Vacuum cups pick up finished boxes from above. This part holds four of them under a fast-moving lifting axis.

- Axis: flat face underneath with four M4 threads on a 30 mm circle, at 45° to the part's length. The screws are M4 × 14.
- Cups: M8 threaded stems with a nut on top, in two rows 44 mm apart.
- Along each row, the distance between its two cups must be adjustable from 80 to 200 mm with hand tools, since box sizes change.
- Boxes weigh up to 0.5 kg. A bad set-down can press on the cups with 200 N in all.
- Keep it light.
- 60 a year, in a dry hall.

Low weight and sliding cups suggest a slotted aluminium plate: 6061-T6, 76 × 240 × 6 mm, laser-cut flat.

Each cup has its own slot, 8.5 wide and 78 long, so an M8 stem slides after its nut is loosened. A row's spacing runs from 75 to 213 mm, a little beyond what is asked. Four 4.5 mm holes take the axis screws.

Two 14 mm slots, open at the ends, run down the middle between the rows. They save 36 g, and the plate weighs about 0.22 kg.

A tilted box can put the whole 200 N of a bad set-down on one cup, and the open middle slots leave each cup on an arm of its own. With the cup 100 mm out, the arm's section 44 mm from the middle has 23 mm of metal left: 200 × 56 / (23 × 6² / 6) = 81 N/mm². 6061-T6 yields at about 240 N/mm², so the thickness is ample for that.

CAD program (CadQuery, mm):

```python
"""Gripper plate."""

import cadquery as cq

CLEAR = {3: 3.4, 4: 4.5, 5: 5.5, 6: 6.6, 8: 9, 10: 11, 12: 13.5, 16: 17.5, 20: 22}
GRIPPER = (76, 240, 6)
CUPS = (44, 150)

width, length, thickness = GRIPPER
plate = (
    cq.Workplane("XY")
    .box(width, length, thickness, centered=(True, True, False))
    .edges("|Z")
    .fillet(8)
)

end_slots = (
    cq.Workplane("XY")
    .pushPoints([(0, -length / 2 + 30), (0, length / 2 - 30)])
    .slot2D(100, 14, 90)
    .extrude(thickness)
)
cup_slots = (
    cq.Workplane("XY")
    .rarray(CUPS[0], 144, 2, 2)
    .slot2D(78, 8.5, 90)
    .extrude(thickness)
)
tool_holes = (
    cq.Workplane("XY")
    .polarArray(30 / 2, 45, 360, 4)
    .circle(CLEAR[4] / 2)
    .extrude(thickness)
)

result = plate.cut(end_slots).cut(cup_slots).cut(tool_holes)
```
